We need a lid for the opening over a cart's brake, where someone reaches in to release it by hand. The opening is 380 × 480 mm with 8.5 mm corner radii, in a 20 mm deck. Ledges lie flush with the deck's underside and reach 60 mm into the opening on all four sides. The two along the 480 mm edges each have an M12 thread, 160 mm to either side of the opening's centre.

Cargo stands on the lid, up to 82 kN/m² spread evenly, so nothing fixed may stand above the deck. The shop's M16 lifting eye must screw in at the middle. People handle it bare-handed. One per cart, indoors.

To lie flush on those ledges the lid must be as thick as the deck, 20 mm, and that's also plenty for the load. Between the ledges it spans 260 mm, and 82 kN/m² bends it at only about 10 MPa. So it's a bare S235 plate with no ribs.

It's laser-cut to 375 × 475 mm with 6 mm corners, which leaves an even gap of 2.5 mm all round: enough for paint and for lifting it out straight. All outer edges are broken 0.4 mm for the hands that hold it.

Two countersunk holes, 160 mm either side of the centre, take M12 screws with their heads flush with the surface. The M16 thread for the eye goes through the middle. At about 28 kg the lid hangs level from it.

The model, in OpenSCAD:

```openscad
// Small hatch.

$fn = 96;

HEAVY = 20;
EDGE_BREAK = 0.4;  // ground on the cut edges that a hand meets, before paint
w = 380;
l = 480;
screws = [[-160, 0], [160, 0]];
HATCH_GAP = 2.5;
HATCH_R = 6;
eps = 0.01;

// A rounded corner of the plate, with its edges broken on both faces
module corner_post() {
    cylinder(h = HEAVY, r = HATCH_R - EDGE_BREAK);
    translate([0, 0, EDGE_BREAK])
        cylinder(h = HEAVY - 2 * EDGE_BREAK, r = HATCH_R);
}

module plate() {
    x = w / 2 - HATCH_GAP - HATCH_R;
    y = l / 2 - HATCH_GAP - HATCH_R;
    hull()
        for (sx = [-1, 1], sy = [-1, 1])
            translate([sx * x, sy * y, 0])
                corner_post();
}

// Through hole with a 90 degree countersink in the top face
module countersunk_hole(r, head_r) {
    translate([0, 0, -eps])
        cylinder(h = HEAVY + 2 * eps, r = r);
    translate([0, 0, HEAVY - (head_r - r)])
        cylinder(h = head_r - r + eps, r1 = r, r2 = head_r + eps);
}

difference() {
    plate();
    translate([0, 0, -eps])
        cylinder(h = HEAVY + 2 * eps, d = 16);  // M16 for the eye
    for (p = screws)
        translate(p)
            countersunk_hole(13.5 / 2, 26.9 / 2);  // ISO 10642 M12
}
```
